The sieved product of a digging rover falls into a bin at the tail, where it is weighed. The bin is pulled out to the rear by hand and emptied.

- Contents: at least 3.5 litres of dry sand, up to 6 kg.
- Two runners carry it, one on each side, and pass the weight to load cells. Their tracks lie 124 to 138.5 mm from the middle, 155 mm long between low end lips 1.5 mm high.
- With the bin lifted over the lips, it must pass under the runners' top edges, which overhang the tracks by 2.5 mm at a height of 5 mm, under the stones' chute at 6.5 mm (145 mm wide, in the middle), and under a cover's edge at 8 mm.
- A cross bar stands 1.5 mm ahead of the front lips.
- Behind the rear lips there are 23 mm of room.
- The bin must touch nothing but the runners.
- Ground clearance: the tracks are 247 mm up; keep 100 mm free.
- Two a year.

Weighing needs a bin that hangs freely, so it rests only on a rim along both sides. The rim is 3 mm thick and reaches 138 mm from the middle, 0.5 mm short of the runners' walls. At 154 mm it is 1 mm shorter than the space between the lips, so it drops in behind them. Lifted over them, its top is at 4.5 mm and still passes under the runners' top edges, the chute and the cover.

The box below is 154 x 244 mm and reaches 110 mm under the tracks, which leaves 137 mm to the ground. With 2 mm walls it holds about 4 litres.

I have it laser-sintered in PA12: box, rim and grip in one piece, with no seams for fine sand to leak through. 30 N on each rim bend it with only about 2 MPa. The grip is a hooked ledge 80 mm wide on the rear wall. It stands out 14 mm, within the room there.

The part in CadQuery (millimetres):

```python
"""Product bin, where it sits in the rover: x runs to the rear from midway between the axles, y = 0 is the middle, z = 0 the ground."""

import cadquery as cq

PRINT_WALL = 2
PRODUCT_BIN, PRODUCT_RIM, RIM_T, PRODUCT_GRIP = (412, 566, 122, 137, 247), 138, 3, (40, 195, 14)  # ends, half width, floor, rim; grip: half width, height, reach


def block(x0, x1, half_width, z0, z1, r):
    return (
        cq.Workplane("XY", origin=(x0, 0, z0))
        .box(x1 - x0, 2 * half_width, z1 - z0, centered=(False, True, False))
        .edges("|Z")
        .fillet(r)
    )


def make_product_bin():
    (x0, x1, y, floor, rim), (half, z, reach) = PRODUCT_BIN, PRODUCT_GRIP
    body = block(x0, x1, y, floor, rim + RIM_T, 3)
    flange = block(x0, x1, PRODUCT_RIM, rim, rim + RIM_T, 3)
    grip = (
        cq.Workplane("XZ")
        .polyline([(x1, z + reach + 4), (x1 + reach, z + 4), (x1 + reach, z - 8), (x1 + reach - 3, z - 8), (x1 + reach - 3, z + 3), (x1, z + reach)])
        .close()
        .extrude(half, both=True)
    )
    cavity = block(x0 + PRINT_WALL, x1 - PRINT_WALL, y - PRINT_WALL, floor + PRINT_WALL, rim + RIM_T, 2)
    return body.union(flange).union(grip).cut(cavity)


result = make_product_bin()
```
